Rain must not reach the top joint of an outdoor wall cabinet, where a flat cover presses on a foam seal. The box is 508 mm wide. Measured from its upper front edge, the cover's faces lie 3.5 and 5.5 forward, its top edge lies 0.5 below the roof, and it is 512 wide. Conduit hubs stand on the roof from 100 behind the edge, and the cabinet's allowed depth ends 69 forward of it. We need 3,000 a year, and no tool may be made for this part alone.

Water runs forward along the roof and has to drip clear of the cover. A sheet that only reached the cover's face would let it cling and run down into the joint, so this one goes on past it.

It is 2 mm mild steel, cut by laser, folded on the brake and coated with the box. The flat lies on the roof from 70 behind the edge, short of the hubs, to 17 in front. There it bends down by 30° into a lip 31 long. The lip's underside ends 44 forward, so drops fall about 38 in front of the cover, and the whole part stays within 45.

The front is as wide as the cover. Behind the edge, a 25 deep skirt folds down on each side, 2 off the box's wall. A 2 mm gap between skirt and front edge relieves the bend. The straight back edge suits a seam weld, which keeps roof water from creeping under.

CAD program (CadQuery, mm):

```python
"""Hood. The origin is the middle of the box's upper front edge."""

import math
import cadquery as cq

PLATE = 2
BOX_W = 508
HOOD_BACK = 70
HOOD_FLAT, HOOD_LIP, HOOD_ANGLE, HOOD_SKIRT = 17, 31, 30, 25
COVER_W = 512
SIDES = (1, -1)


def turned(point, angle, origin=(0, 0)):
    """The point turned by the angle, then counted from the origin."""
    c, s = math.cos(math.radians(angle)), math.sin(math.radians(angle))
    return origin[0] + c * point[0] - s * point[1], origin[1] + s * point[0] + c * point[1]


INNER_BEND = (0, HOOD_FLAT)
OUTER_BEND = (PLATE, HOOD_FLAT + PLATE * math.tan(math.radians(HOOD_ANGLE / 2)))
HOOD_SECTION = [
    turned((0, HOOD_LIP), HOOD_ANGLE, INNER_BEND),
    INNER_BEND,
    (0, -HOOD_BACK),
    (PLATE, -HOOD_BACK),
    OUTER_BEND,
    turned((PLATE, HOOD_LIP), HOOD_ANGLE, INNER_BEND),
]

# front sheet with its sloping lip
hood = (
    cq.Workplane("YZ")
    .polyline(HOOD_SECTION)
    .close()
    .extrude(COVER_W / 2, both=True)
    .edges(cq.selectors.NearestToPointSelector((0, *INNER_BEND)))
    .fillet(PLATE)
    .edges(cq.selectors.NearestToPointSelector((0, *OUTER_BEND)))
    .fillet(2 * PLATE)
)

# room for the side bends
notches = (
    cq.Workplane("XY", origin=(0, 0, -HOOD_BACK))
    .pushPoints([(side * (BOX_W / 2 + 4), 0) for side in SIDES])
    .box(10, 10, HOOD_BACK, centered=(True, True, False))
)

# the flat behind the box's edge and its two side skirts, bent from one sheet
skirt_plane = cq.Workplane("XY", origin=(0, -HOOD_SKIRT, -HOOD_BACK))
inside = (
    skirt_plane
    .box(BOX_W + 2 * PLATE, HOOD_SKIRT, HOOD_BACK - PLATE, centered=(True, False, False))
    .edges("|Z and >Y")
    .fillet(PLATE)
)
skirts = (
    skirt_plane
    .box(BOX_W + 4 * PLATE, HOOD_SKIRT + PLATE, HOOD_BACK - PLATE, centered=(True, False, False))
    .edges("|Z and >Y")
    .fillet(2 * PLATE)
    .cut(inside)
)

result = hood.cut(notches).union(skirts)
```
